Two arms press a roller up against the heated roller of a film laminator. Please design the fixed shaft on which both arms rock, by less than 8° each time the nip opens.

Measure from the machine's middle. The side plates are 10 mm thick, with their inner faces at ±360 mm and a 25 mm hole each on the shaft's axis; the near plate goes on last. The arms are 20 mm thick, centred at ±302 mm, with bronze bushes of 35 mm bore. The roller's axle ties them to each other, but your shaft has to keep the pair from wandering sideways.

At 6 bar a cylinder lifts each arm with 4.71 kN, 300 mm from the shaft. The roller's load acts at 135 mm. The hall is dusty but dry. We build 120 a year.

Each arm bears on the shaft with 4.71 × 300/135 − 4.71 = 5.8 kN. The middle of the plate is 63 mm from the middle of the arm, so the bending moment is 5,760 N × 63 mm = 363 N m. In the 35 mm seat that gives 87 MPa, which plain C45 carries without hardening.

I start from 40 mm bar and turn only the ends. The middle stays at 40 mm and forms a shoulder 0.2 mm inside each arm. Since the arms are tied together, these two shoulders hold the pair both ways.

At the plates the shaft steps down to 24.95 mm spigots. They are 9 mm long, 1 mm less than the plate, so a washer under an M12 screw pulls the plate against the step and not against the spigot's end. The shaft then also ties the plates together. The M12 threads are 30 mm deep. Blackening is enough against rust indoors.

The model, in OpenSCAD:

```openscad
// Nip pivot.

$fn = 96;
eps = 0.01;

RUN = 0.05;
IN = 360;  // the side plates' inner faces from the middle
PLATE = 10;  // their thickness
OUT = IN + PLATE;
RAM_Y = 302;
NIP_ARM_T = 20;
NIP_ARM_Y = RAM_Y - NIP_ARM_T / 2;  // each arm lies over its cylinder; this is its inner face
PIVOT_BUSH = 35;  // the bush's bore

shoulder = NIP_ARM_Y - 0.2;
end = OUT - 1;
edge = 1;

// A shaft along z from start: steps are [diameter, z at which it ends]; both ends are chamfered.
module stepped(start, steps, edge = 0.5) {
    last = len(steps) - 1;
    foot = steps[0][0] / 2;
    head = steps[last][0] / 2;
    z = steps[last][1];
    rotate_extrude()
        polygon([
            [0, start],
            [foot - edge, start],
            [foot, start + edge],
            for (k = [0 : last - 1], d = [steps[k][0], steps[k + 1][0]])
                [d / 2, steps[k][1]],
            [head, z - edge],
            [head - edge, z],
            [0, z]
        ]);
}

difference() {
    stepped(-end, [
        [25 - RUN, -IN],
        [PIVOT_BUSH - RUN, -shoulder],
        [40, shoulder],
        [PIVOT_BUSH - RUN, IN],
        [25 - RUN, end]
    ], edge = edge);
    for (side = [0, 1])
        mirror([0, 0, side])
            translate([0, 0, end - 30])
                cylinder(d = 12, h = 30 + eps);
}
```
